- Weatherproof (IP65), earthed housing for two limit switches and their terminals, on top of a valve actuator.
- Datum: underside z = 0, shaft axis z; mm.
- Bracket below: M5 screws at (±10.5, ±12.5), reaching 8 in.
- Shaft bush: 14 outside, 10 long, from z = 0.
- Switch plate: 84 across, with flats at x = ±39 (78 wide), underside at z = 14, M4 screws at (±33, 12); inner earth screw M4 at (0, −35).
- Screwed lid: joint at z = 50, thread M92 × 1.5 reaching 13 down. Its 93.3 land carries an O-ring 90 × 2 between z = 45 and 48.
- Lid lock screw: M4 at (0, 53.5), dipping in from above.
- Cable gland on the +x side and blanking plug on the −x side, both M16 × 1.5 at z = 24, thread 7 long.
- Outer earth screw M4.
- 3,000 a year.

A round pot with many posts suits die casting in A380, which also makes an earthed shell. The lid thread and bush seat are then turned together, so lid and shaft share one axis.

The body is 98 mm across with a 4 mm floor. The screw holes in the pot's floor and wall are blind, because a through hole would need its own seal. The M5 threads run into posts 14 mm high, level with those for the plate and the inner earth.

The walls thicken at the cable entries. Flat outer faces at x = ±47 leave about 6 mm of metal, some four turns of M16 thread.

The mouth is bored to 93.5 mm above the thread and squeezes the lid's O-ring from 2 to 1.75 mm. A chamfer leads the ring in. An ear at the back has a 4.5 mm hole for the lock screw. The outer earth has its own pad low on the −x side.

CAD program (FreeCAD, mm):

```python
"""Switch box."""

import math
import FreeCAD as App
import Part
from FreeCAD import Vector

RIGHT = Vector(1, 0, 0)
UP = Vector(0, 0, 1)
DOWN = Vector(0, 0, -1)
SIDES = (1, -1)
COARSE = {2.5: 0.45, 3: 0.5, 4: 0.7, 5: 0.8, 6: 1, 8: 1.25}
DIE_STOCK = 0.5
LEAD_IN = 0.7
BOX_BOLTS = (21, 25)
BOX_D, BOX_H, BOX_STEP, BOX_FLOOR, ENTRY_X, ENTRY_Z = 98, 50, 12, 4, 47, 24
LID_SPIGOT = 13
OUTER_EARTH = (-ENTRY_X, 0, 7)
LID_THREAD, LID_PITCH, MOUTH_D, MOUTH_H = 92, 1.5, 93.5, 5.5
LOCK_Y, LOCK_W, LOCK_T = 53.5, 10, 6  # lid lock at the back: the screw's y, the ear's width and thickness
BUSH_D = 14
BUSH_L = 10
PLATE_Z = 14
POSTS = ((33, 12), (-33, 12))
EARTH = (0, -35)


def tapped(places, way, d, length, pitch=None):
    """The tapping drill and the thread, each as (places, way, d, depth)."""
    pitch = pitch or COARSE[d]
    return [
        (places, way, round(d - pitch + 0.01, 1), round(length + 1.6 * pitch + 0.05, 1)),
        (places, way, d, length),
    ]


def on_corners(w, h):
    return [(i * w / 2, j * h / 2) for i in SIDES for j in SIDES]


def on_level(places, z):
    return [(x, y, z) for x, y in places]


BOX_HOLES = [
    # bracket bolts
    *tapped(on_level(on_corners(*BOX_BOLTS), 0), UP, 5, 9.3),
    # plate and earth screws
    *tapped(on_level([*POSTS, EARTH], PLATE_Z), DOWN, 4, 7.5),
]
for s in SIDES:
    # entry face
    BOX_HOLES.append(([(s * BOX_D / 2, 0, ENTRY_Z)], RIGHT * -s, 23.5, BOX_D / 2 - ENTRY_X))
    # cable entry
    BOX_HOLES += tapped([(s * ENTRY_X, 0, ENTRY_Z)], RIGHT * -s, 16, 10, 1.5)
BOX_HOLES += [
    # outer earth face
    ([(-ENTRY_X - 1, *OUTER_EARTH[1:])], RIGHT, 9.5, 1),
    # outer earth screw
    *tapped([OUTER_EARTH], RIGHT, 4, 7.5),
    # lid lock
    ([(0, LOCK_Y, BOX_H)], DOWN, 4.5, LOCK_T),
]


def outline(*corners):
    """A closed wire in XY through the corners (u, v) or (u, v, radius)."""
    points = [Vector(c[0], c[1], 0) for c in corners]
    bends = []
    for i, corner in enumerate(corners):
        p = points[i]
        if len(corner) == 2:
            bends.append((p, None, p))
            continue
        radius = corner[2]
        back = (points[i - 1] - p).normalize()
        ahead = (points[(i + 1) % len(points)] - p).normalize()
        half = back.getAngle(ahead) / 2
        reach = radius / math.tan(half)
        middle = p + (back + ahead).normalize() * (radius / math.sin(half) - radius)
        bends.append((p + back * reach, middle, p + ahead * reach))
    edges = []
    for i, (start, middle, end) in enumerate(bends):
        edges.append(Part.LineSegment(bends[i - 1][2], start).toShape())
        if middle:
            edges.append(Part.Arc(start, middle, end).toShape())
    return Part.Wire(edges)


def turned(*profile):
    """The profile (radius, height) closed to the Z axis and turned about it."""
    wire = outline((0, profile[0][1]), *profile, (0, profile[-1][1]))
    face = Part.Face(wire).rotated(Vector(), RIGHT, 90)
    return face.revolve(Vector(), UP, 360)


def rounded_rectangle(w, h, radius):
    return outline(
        (-w / 2, -h / 2, radius), (w / 2, -h / 2, radius), (w / 2, h / 2, radius), (-w / 2, h / 2, radius)
    )


def drafted(w, h, radius, depth, angle):
    """A rounded rectangle drawn down from XY, narrowing by the draft angle."""
    inset = depth * math.tan(math.radians(angle))
    bottom = rounded_rectangle(w - 2 * inset, h - 2 * inset, radius - inset)
    bottom.translate(Vector(0, 0, -depth))
    return Part.makeLoft([bottom, rounded_rectangle(w, h, radius)], True, True)


def drill(shape, table):
    for places, way, d, depth in table:
        for place in places:
            shape = shape.cut(Part.makeCylinder(d / 2, depth, Vector(*place), way))
    return shape


def switch_box_casting():
    r, top = BOX_D / 2, BOX_H + DIE_STOCK

    room = turned((r - 9, BOX_FLOOR, 3), (r - 5.3, BOX_STEP + 2, 3), (r - 4.3, top))
    for s in SIDES:  # the wall is thicker at the cable entries
        wall = Part.makePolygon([
            Vector(s * (ENTRY_X - 7), -r, 0),
            Vector(s * (ENTRY_X - 6), -r, ENTRY_Z + 10.5),
            Vector(s * r, -r, ENTRY_Z + 10.5),
            Vector(s * r, -r, 0),
            Vector(s * (ENTRY_X - 7), -r, 0),
        ])
        room = room.cut(Part.Face(wall).extrude(Vector(0, 2 * r, 0)))
    room = room.cut(Part.makeCone(12.8, 12.2, BUSH_L))
    for x, y in on_corners(*BOX_BOLTS):
        room = room.cut(Part.makeCone(5.4, 4.6, PLATE_Z, Vector(x, y, 0)))
    for x, y in (*POSTS, EARTH):
        room = room.cut(Part.makeCone(4.6, 3.8, PLATE_Z, Vector(x, y, 0)))
    # keeps the outer earth's hole blind
    room = room.cut(Part.makeCone(4.6, 3.8, BOX_STEP, Vector(7 - ENTRY_X, 0, 0)))

    lug = drafted(10, 16, 2, BOX_STEP - 1, 3).translated(Vector(r - 6.5, 0, BOX_STEP))
    lugs = [lug.rotated(Vector(), UP, a) for a in (38, 142, 218, 322)]
    # pad of the outer earth
    pad = drafted(10, 13, 2, BOX_STEP - 1, 3).translated(Vector(6.2 - r, 0, BOX_STEP))
    lock_ear = drafted(LOCK_W, LOCK_W + 2, 2, LOCK_T + DIE_STOCK, 2).translated(Vector(0, LOCK_Y - 1.2, top))

    casting = turned((r - 6, 0, 6), (r - 1.8, BOX_STEP), (r - 0.6, BOX_STEP), (r, top))
    casting = casting.multiFuse([*lugs, pad, lock_ear]).removeSplitter()
    casting = casting.cut(room)
    return casting.cut(Part.makeCone(BUSH_D / 2 - 1, BUSH_D / 2 - 0.4, BUSH_L))


core, end = (LID_THREAD - LID_PITCH) / 2, BOX_H - LID_SPIGOT - 0.5
box = switch_box_casting()
box = box.cut(Part.makeBox(2 * BOX_D, 2 * BOX_D, 2 * DIE_STOCK, Vector(-BOX_D, -BOX_D, BOX_H)))
box = box.cut(turned(
    (core, end - 1.5 * LID_PITCH),
    (core, end),
    (LID_THREAD / 2, end),
    (LID_THREAD / 2, BOX_H - MOUTH_H),
    (MOUTH_D / 2, BOX_H - MOUTH_H),
    (MOUTH_D / 2, BOX_H),
))
box = box.cut(Part.makeCylinder(BUSH_D / 2, BUSH_L))
box = box.cut(Part.makeCone(
    MOUTH_D / 2 - LEAD_IN, MOUTH_D / 2 + LEAD_IN, 2 * LEAD_IN, Vector(0, 0, BOX_H - 2 * LEAD_IN)
))
box = drill(box, BOX_HOLES)

result = box.removeSplitter()
Part.show(result)
```
